Left half of the pitch control on a small aircraft's tail; three a year. Sizes are in mm from the tailplane's root leading edge on its flat underside: x outboard, y aft, z up.
- Hinge axis: y 138, z 7.5, 20° each way. The fixed tailplane ends at y 137.5.
- Hinge points at x 9, 166 and 322; shanks 3 across and 18 long, in solid material.
- Root: a 3 mm drive rib fills x 1 to 4, and is glued to the whole end face. All control torque enters there.
- Tip: a fixed plate begins at x 406.
- The surface carries on the tailplane's flat-bottomed section, 20 thick at most, to a trailing edge at y 220 at the root and 181 at the tip.
- Air load: about 0.16 N m about the hinge at 28 m/s.
- It sits at the very end of the tail, so low mass counts most. Film covers it.

I use routed polystyrene foam from x 4 to 405, which leaves 1 mm at the tip plate. The nose is at y 138.5 and is bevelled 22° both ways, so 20° of travel stays free.

Four bays go right through the foam, starting at y 150 and ending 20 mm short of the trailing edge. The ribs between them are 8 mm wide, and the middle hinge lies in one of them. A fifth bay near the tip would be only 12 to 19 mm deep, mostly corner radius, so I leave that end solid. The outer hinge is then in solid foam as well.

The section thins toward the tip. At the outer hinge a level shank would come out through the top, so all three holes slope 10° down. They are 3.1 mm across and reach 19 mm from the hinge axis.

The root face is left whole, since the drive rib needs all of it to pass on the torque.

CAD program (build123d, mm):

```python
"""Port elevator."""

import math
from functools import cache
from build123d import *

CUT = Mode.SUBTRACT
X = Vector(1, 0, 0)
Z = Vector(0, 0, 1)
PLY = 3
UPPER = [(0, 3.5, 0, 1), (2.5, 6.5, 1, 0.72), (10, 9.6, 1, 0.26), (31, 11.7, 1, 0), (60, 9.15, 1, -0.16), (100, 0.6, 1, -0.25)]
LOWER = [(0, 3.5, 0, -1), (2.5, 1.2, 1, -0.42), (8, 0, 1, 0)]
WING_T = 30
BAY_R = 5.5  # lightening bays go right through the cores, between full-depth ribs and spar webs under the film
HINGE_GAP, END_GAP, BEVEL = 0.5, 1, 22
HINGE_L = 18
HINGE_HOLE = 3.1
TAIL_T = 20
TAIL_PANEL = 406
TAIL_CHORDS = (220, 181)
RIB_W = 8
TAIL_BAYS = (14, 78, 5)
ELEVATOR_Y, ELEVATOR_Z, ELEVATOR_DROOP = 138, 7.5, 10  # hinge line
ELEVATOR_HINGES, ELEVATOR_BAY = (9, 166, 322), (150, 20)  # the hinges lie on ribs; a bay's front, and the strip behind it


def at(origin, z=Z, x=None):
    return Plane(origin, x_dir=x, z_dir=z).location


def rect(x0, x1, y0, y1, mode=Mode.ADD, r=0):
    with Locations(((x0 + x1) / 2, (y0 + y1) / 2)):
        RectangleRounded(abs(x1 - x0), abs(y1 - y0), r, mode=mode) if r else Rectangle(abs(x1 - x0), abs(y1 - y0), mode=mode)


def outline(points, mode=Mode.ADD):
    area = sum(a[0] * b[1] - a[1] * b[0] for a, b in zip(points, [*points[1:], points[0]]))
    Polygon(*(points if area > 0 else points[::-1]), align=None, mode=mode)


def peg(d, start, way, length, mode=Mode.ADD):
    with Locations(at(start, way)):
        Cylinder(d / 2, length, align=(Align.CENTER, Align.CENTER, Align.MIN), mode=mode)


def sloped(angle):
    """Aft, and down by that angle."""
    return Vector(0, math.cos(math.radians(angle)), -math.sin(math.radians(angle)))


def surface(table, along, high):
    """Two tangent arcs between each row and the next; along and high are the millimetres of one per cent."""
    rows = [(Vector(y * along, z * high), Vector(dy * along, dz * high).normalized()) for y, z, dy, dz in table]
    with BuildLine() as line:
        for (a, s), (b, t) in zip(rows, rows[1:]):
            apex = a + s * ((b - a).cross(t).Z / s.cross(t).Z)
            weights = (b - apex).length, (a - apex).length, (b - a).length
            joint = (a * weights[0] + b * weights[1] + apex * weights[2]) / sum(weights)
            TangentArc(a, joint, tangent=s)
            TangentArc(joint, b, tangent=b - a)
    return line.edges()


def per_cent(chord, thickness):
    return chord / 100, thickness / max(row[1] for row in UPPER)


def face_up(section):
    return Sketch([face if face.normal_at().Z > 0 else -face for face in section.faces()])


@cache
def aerofoil(chord, thickness):
    along, high = per_cent(chord, thickness)
    with BuildSketch() as section:
        with BuildLine():
            add(surface(UPPER, along, high) + surface(LOWER, along, high))
            Polyline((LOWER[-1][0] * along, 0), (chord, 0), (chord, UPPER[-1][1] * high))
        make_face()
    return face_up(section)


def bay_plan(bays):
    """Each bay: its two ends along the span, its front, and its rear at either end."""
    with BuildSketch() as plan:
        for x0, x1, front, rear0, rear1 in bays:
            outline([(x0, front), (x1, front), (x1, rear1), (x0, rear0)])
        fillet(plan.vertices(), BAY_R)
    return plan.sketch


def between_ribs(first, pitch, count):
    return [(first + k * pitch, first + (k + 1) * pitch - RIB_W) for k in range(count)]


def cut_bays(plan):
    extrude(plan, WING_T + 1, dir=Z, mode=CUT)


def span_loft(root, tip, start, end, mode=Mode.ADD):
    loft([Plane.YZ.offset(start) * root, Plane.YZ.offset(end) * tip], ruled=True, mode=mode)


def nose_bevels(hinge_y, hinge_z):
    """What lies ahead of a control surface's two nose bevels."""
    y, lean = hinge_y + HINGE_GAP, 30 * math.tan(math.radians(BEVEL))
    with BuildSketch() as section:
        outline([(y, hinge_z), (y + lean, hinge_z - 30), (-5, hinge_z - 30), (-5, hinge_z + 30), (y + lean, hinge_z + 30)])
    return section.sketch


def handed(part, side):
    """The port piece as it is, or the starboard one as its mirror image."""
    with BuildPart() as other:
        add(part)
        if side < 0:
            mirror(about=Plane.YZ, mode=Mode.REPLACE)
    return other.part


def elevator_section(chord):
    """Aft of the hinge line, before it is bevelled; its top is one arc at root and tip alike."""
    with BuildSketch() as rear:
        add(aerofoil(chord, TAIL_T))
        rect(-5, ELEVATOR_Y, -40, 40, CUT)
    top = Wire(rear.edges().filter_by(GeomType.CIRCLE))
    crest, end = sorted((top @ 0, top @ 1), key=lambda p: p.X)
    with BuildSketch() as section:
        with BuildLine():
            ThreePointArc(crest, top @ 0.5, end)
            Polyline(end, (chord, 0), (ELEVATOR_Y, 0), crest)
        make_face()
    return face_up(section)


ELEVATOR_XS = (END_GAP + PLY, TAIL_PANEL - END_GAP)


@cache
def elevator_core():
    with BuildPart() as part:
        span_loft(*(elevator_section(c) for c in TAIL_CHORDS), *ELEVATOR_XS)
        extrude(Plane.YZ * nose_bevels(ELEVATOR_Y, ELEVATOR_Z), TAIL_PANEL, dir=X, mode=CUT)
    return part.part


def elevator_bays():
    """The last one is left solid, where the elevator is narrow."""
    front, strip = ELEVATOR_BAY
    rear = lambda x: TAIL_CHORDS[0] + (TAIL_CHORDS[1] - TAIL_CHORDS[0]) * x / TAIL_PANEL - strip
    return bay_plan([(x0, x1, front, rear(x0), rear(x1)) for x0, x1 in between_ribs(*TAIL_BAYS)[:-1]])


side = 1

with BuildPart() as part:
    add(elevator_core())
    cut_bays(elevator_bays())
    for x in ELEVATOR_HINGES:
        peg(HINGE_HOLE, (x, ELEVATOR_Y, ELEVATOR_Z), sloped(ELEVATOR_DROOP), HINGE_L + 1, CUT)

result = handed(part.part, side)
```
